Design the window on top of our wave buoy. Satellite and GPS signals and an amber lamp must pass through it; waves break over it. 1,500 a year.

Heights are from the hull's top face. It closes a five-sided ring whose sides slope at 53°, lie 87.3 mm from the axis at height 10, and rise to 13.5 at the corners. M5 threads sit in the ring at height 10, radius 78, at the middle of each side. A soft ring gasket, radii 61.5 to 66.5, stands free to height 32.3; press it down by 1.3 mm, against about 500 N.

Inside the gasket is a 116 mm lid, top at 26, with a 2.4 mm key rib beside it at the middle of one side. The lamp's tip is at height 40.1, 37.5 mm from the axis, 54° clockwise of the rib. Opposite, users trip a sensor with a hand magnet. A vacuum may hold the part down with some 90 N; one hex key must remove it.

Clear polycarbonate takes knocks, and a polished injection mould gives the window its finish. The wall is 3 mm.

The underside lies at height 31, which squeezes the gasket by its 1.3 mm. Five pockets in the sides take the screws. Their floors land on the ring at height 10, outside the seal, so the user cannot overtighten the gasket.

A sleeve hangs between lid and gasket. It stiffens the top and centres the cover, and its notch fits over the key rib one way only. That puts a boss, 10 mm high, over the lamp, with 0.9 mm to spare above the tip. Lens ribs run up its sides. Opposite, a shallow recess, 24 mm across at its floor, shows where the magnet goes.

A notch of 14 × 3.3 mm in the rim at one corner takes the screws' own hex key, to tip the cover off against a vacuum.

The model, in CadQuery:

```python
"""Cover."""

import math
import cadquery as cq

SIDES = 5
PITCH = 360 / SIDES
FACES = [k * PITCH for k in range(SIDES)]  # turns from the front, which faces -y
CORNERS = [a + PITCH / 2 for a in FACES]
DRAFT, SLEEVE_DRAFT = 1, 0.7
CROWN_FLAT, CROWN_R, CROWN_TOP_R, CROWN_SLOPE = 98.6, 31, 20, 53  # ring and cover share one outer skin
RING_WIDE = -5
RING_DECK = 10
RING_TOP = 13.5
RING_STEP_W = 76
RING_PAD_AT = 78
RING_BORE = 112
COLLAR_R = 64
SLEEVE_D, SLEEVE_T, SLEEVE_LOW, SLEEVE_LEAD = 120.8, 1.9, 12, (0.6, 10)  # stiffens the cover and centres it on the box's lid, clear of the gasket
PRY_TURN, PRY_W, PRY_H = CORNERS[1], 14, 3.3  # a notch in the cover's rim, at the corner nearest the beacon: the screws' hex key hooks in it if the hull has drawn a vacuum
KEY_TURN, KEY_W, KEY_TOP, KEY_PLAY = FACES[2], 2.4, 21.5, 0.5  # one rib in the collar: box and cover go on one way only
COVER_WALL, COVER_TOP, COVER_EDGE, COVER_LAND, COVER_PLAY = 3, 34, 2.5, 1.6, 0.2
COVER_BLEND, SLEEVE_BLEND, POCKET_BACK_BLEND = COVER_WALL / 2, 1, COVER_WALL / 4  # inside corners; those beside the gasket are smaller, to leave its seat flat
COVER_BEAD_OUT, COVER_BEAD_W, COVER_BEAD_EDGE = 0.8, 2.6, 0.6  # runs along the cover's stepped rim
DOME_R, DOME_H = 60, 1.4
COVER_SCREW_AT = 78
POCKET_EDGE = 1.5
COVER_POCKET = dict(back=71, width=22, spread=28, floor=13.5, flare=6)
BEACON_AT, BEACON_D, BEACON_TOP_D, BEACON_H = 37.5, 32, 18, 10  # the magnet recess lies opposite
BEACON_FLUTES, FLUTE_D, BEACON_BLEND = 8, 2, 3
RECESS_D, RECESS_MOUTH, RECESS_Z = 24, 31, 32.5  # a hand magnet held here wakes the buoy
M5_CLEAR = 5.8


def tan(angle):
    return math.tan(math.radians(angle))


def sin(angle):
    return math.sin(math.radians(angle))


def turned(part, angles):
    """Copies of the part, turned about the z axis."""
    return cq.Workplane().newObject([part.val().moved(cq.Location((0, 0, 0), (0, 0, 1), a)) for a in angles])


def new_edges(body, *sources):
    """The edges of body that lie on no edge of the shapes it was made from."""
    old = cq.Compound.makeCompound([e for source in sources for e in source.edges().vals()])

    def is_new(edge):
        points = [edge.positionAt(t).toTuple() for t in (0.3, 0.6)]
        return any(old.distance(cq.Vertex.makeVertex(*p)) > 1e-3 for p in points)

    return body.newObject([e for e in body.edges().vals() if is_new(e)])


def ruled_loft(*sections):
    return cq.Workplane().placeSketch(*sections).loft(ruled=True)


def pentagon(flat, radius, z):
    corner = flat / math.cos(math.pi / SIDES)
    angles = [math.radians(90 + k * PITCH) for k in range(SIDES)]
    points = [(corner * math.cos(a), corner * math.sin(a)) for a in angles]
    outline = cq.Sketch().polygon(points + points[:1]).vertices().fillet(radius)
    return outline.moved(cq.Location((0, 0, z)))


def peg(d, start, end, draft=DRAFT):
    """A boss or core pin that is d across at start and widens toward end."""
    wide = d / 2 + abs(end - start) * tan(draft)
    return (
        cq.Workplane("XZ")
        .polyline([(0, start), (d / 2, start), (wide, end), (0, end)])
        .close()
        .revolve(360, (0, 0, 0), (0, 1, 0))
    )


def block(length, width, radius, start, end, draft=DRAFT):
    """A rib or window core that has these sizes at start and widens toward end."""
    more = abs(end - start) * tan(draft)
    sections = []
    for z, grow in ((start, 0), (end, more)):
        section = cq.Sketch().rect(length + 2 * grow, width + 2 * grow).vertices().fillet(radius + grow)
        sections.append(section.moved(cq.Location((0, 0, z))))
    return ruled_loft(*sections)


def crown_section(z, inset=0, land=0):
    """The skin at this height; with a land, its outline that much lower, as the foot of an upright edge."""
    step = inset / sin(CROWN_SLOPE) - land * tan(DRAFT)
    radius = CROWN_R + (CROWN_TOP_R - CROWN_R) * (z - RING_WIDE) / (COVER_TOP - RING_WIDE)
    return pentagon(CROWN_FLAT - (z - RING_WIDE) / tan(CROWN_SLOPE) - step, radius - step, z - land)


def side_steps(grow):
    """The ring is lower along its sides and round its collar than at its corners."""
    half, low = RING_STEP_W / 2 + grow, RING_DECK - grow
    step = (
        cq.Workplane("XZ")
        .polyline([(-half, low), (half, low), (half + 3, low + 8), (-half - 3, low + 8)])
        .close()
        .extrude(CROWN_FLAT + 10)
    )
    return peg(2 * (RING_PAD_AT + grow), low, low + 8, 20).union(turned(step, FACES))


def scoop(back, width, spread, floor, flare, grow=0, blend=0):
    """A pocket on the -y side, open upward and outward; blend rounds the foot of its walls."""
    sections = []
    for rise in (0, 30):
        y, depth = grow + rise * tan(2 * DRAFT) - back, 30
        half = width / 2 + grow * tan(45 - spread / 2) + rise * tan(flare)
        wide = half + depth * tan(spread)
        section = (
            cq.Sketch()
            .polygon([(half, y), (-half, y), (-wide, y - depth), (wide, y - depth), (half, y)])
            .vertices(">Y")
            .fillet(4 + grow)
        )
        sections.append(section.moved(cq.Location((0, 0, floor - grow + rise))))
    pocket = ruled_loft(*sections)
    if blend:
        pocket = pocket.faces("<Z").edges("not <Y").fillet(blend)
    return pocket


def hanging_sleeve(d, thickness, lead, tip, root):
    """A tube that hangs from root. It is d across above its lead-in cone, and has little draft."""
    (less, rise), inner, more = lead, d / 2 - thickness, (root - tip) * tan(SLEEVE_DRAFT)
    return (
        cq.Workplane("XZ")
        .polyline([
            (inner, tip),
            (d / 2 - less, tip),
            (d / 2, tip + rise),
            (d / 2 + (root - tip - rise) * tan(SLEEVE_DRAFT), root),
            (inner - more, root),
        ])
        .close()
        .revolve(360, (0, 0, 0), (0, 1, 0))
    )


def key(play=0):
    """The rib inside the collar; with play, the notch that passes over it."""
    inner = RING_BORE / 2 + 0.4 - 3 * play
    rib = block(KEY_W + 2 * play, COLLAR_R - inner, 0.5, KEY_TOP + play, RING_DECK)
    return rib.translate((0, -(inner + COLLAR_R) / 2, 0)).rotate((0, 0, 0), (0, 0, 1), KEY_TURN)


def dome(z):
    radius = (DOME_R ** 2 + DOME_H ** 2) / (2 * DOME_H)
    ball = (
        cq.Workplane()
        .sphere(radius)
        .rotate((0, 0, 0), (0, 1, 0), 90)  # keeps the poles and the seam off the dome
        .translate((0, 0, z + DOME_H - radius))
    )
    return (
        cq.Workplane(origin=(0, 0, z))
        .box(4 * DOME_R, 4 * DOME_R, 10 * DOME_H, centered=(True, True, False))
        .intersect(ball)
    )


def beacon(inset):
    """The boss over the strobe."""
    cone = cq.Solid.makeCone(
        BEACON_D / 2 - inset / 2,
        BEACON_TOP_D / 2 - inset / 2,
        BEACON_H,
        cq.Vector(BEACON_AT, 0, COVER_TOP - inset),
        cq.Vector(0, 0, 1),
    )
    return cq.Workplane(obj=cone).faces(">Z").edges().fillet(2 - inset / 2)


def magnet_recess(grow):
    cone = cq.Solid.makeCone(
        RECESS_D / 2 + grow / 2,
        RECESS_MOUTH / 2 + grow / 2,
        COVER_TOP + DOME_H - RECESS_Z,
        cq.Vector(-BEACON_AT, 0, RECESS_Z - grow),
        cq.Vector(0, 0, 1),
    )
    return cq.Workplane(obj=cone)


def beacon_flute():
    """A lens rib up the side of the boss."""
    foot = cq.Vector(BEACON_D / 2 - 0.5, 0, COVER_TOP)
    head = cq.Vector(BEACON_TOP_D / 2 + 0.6, 0, COVER_TOP + BEACON_H - 1.5)
    return (
        cq.Workplane(cq.Plane(origin=foot, normal=head - foot))
        .circle(FLUTE_D / 2)
        .extrude((head - foot).Length)
        .edges("%CIRCLE")
        .fillet(0.45 * FLUTE_D)
    )


def corner_steps(grow=0):
    """Where the cover's rim steps up over the ring's corners, and once more for the pry notch."""
    top = RING_TOP + COVER_PLAY
    height = PRY_H + grow
    profile = (
        cq.Sketch()
        .trapezoid(PRY_W + 2 * grow, height, 70)
        .vertices(">Y")
        .fillet(COVER_EDGE + grow)
    )
    notch = (
        cq.Workplane("XZ", origin=(0, -RING_PAD_AT - 5, top + height / 2))
        .placeSketch(profile)
        .extrude(CROWN_FLAT - RING_PAD_AT)
        .rotate((0, 0, 0), (0, 0, 1), PRY_TURN)
    )
    return (
        cq.Workplane()
        .circle(CROWN_FLAT + 10)
        .extrude(top + grow)
        .cut(side_steps(-COVER_PLAY - grow).translate((0, 0, -COVER_PLAY)))
        .union(notch)
    )


def cover_skin(inset):
    foot = RING_DECK + COVER_LAND
    return ruled_loft(
        crown_section(foot, inset, COVER_LAND),
        crown_section(foot, inset),
        crown_section(COVER_TOP, inset),
    )


def cover_bead():
    steps, skin = corner_steps(COVER_BEAD_W), cover_skin(-COVER_BEAD_OUT)
    bead = steps.intersect(skin)
    return (
        new_edges(bead, steps, skin)
        .filter(lambda e: e.Center().z > RING_DECK + COVER_LAND + 0.1)
        .fillet(COVER_BEAD_EDGE)
    )


inner = COVER_TOP - COVER_WALL
room = (
    ruled_loft(crown_section(RING_DECK - 1, COVER_WALL), crown_section(inner, COVER_WALL))
    .faces(">Z")
    .edges()
    .fillet(COVER_BLEND)
    .union(dome(inner))
    .union(beacon(COVER_WALL))
    .cut(magnet_recess(COVER_WALL))
)
pockets = turned(scoop(**COVER_POCKET, grow=COVER_POCKET["floor"] - RING_DECK), FACES)
room = (
    new_edges(room.cut(pockets), room, pockets)
    .filter(lambda e: e.Center().z > RING_DECK + 1)
    .fillet(POCKET_BACK_BLEND)
)

cover = cover_skin(0).faces(">Z").edges().fillet(COVER_EDGE).union(dome(COVER_TOP))
pockets = turned(scoop(**COVER_POCKET, blend=COVER_BLEND), FACES)
cover = new_edges(cover.cut(pockets), cover, pockets).fillet(POCKET_EDGE)

cover = cover.union(cover_bead())
boss = beacon(0)
cover = new_edges(cover.union(boss), cover, boss).fillet(BEACON_BLEND)
flutes = turned(beacon_flute(), [(k + 0.5) * 360 / BEACON_FLUTES for k in range(BEACON_FLUTES)])
cover = cover.union(flutes.translate((BEACON_AT, 0, 0)))

recess = magnet_recess(0)
cover = new_edges(cover.cut(recess), cover, recess).fillet(POCKET_EDGE)

cover = cover.cut(room).cut(corner_steps())
sleeve = hanging_sleeve(SLEEVE_D, SLEEVE_T, SLEEVE_LEAD, SLEEVE_LOW, inner + 1)
cover = new_edges(cover.union(sleeve), cover, sleeve).fillet(SLEEVE_BLEND)

screw = peg(M5_CLEAR, RING_DECK - 1, COVER_TOP).translate((0, -COVER_SCREW_AT, 0))
cover = cover.cut(key(KEY_PLAY)).cut(turned(screw, FACES))

result = cover
```
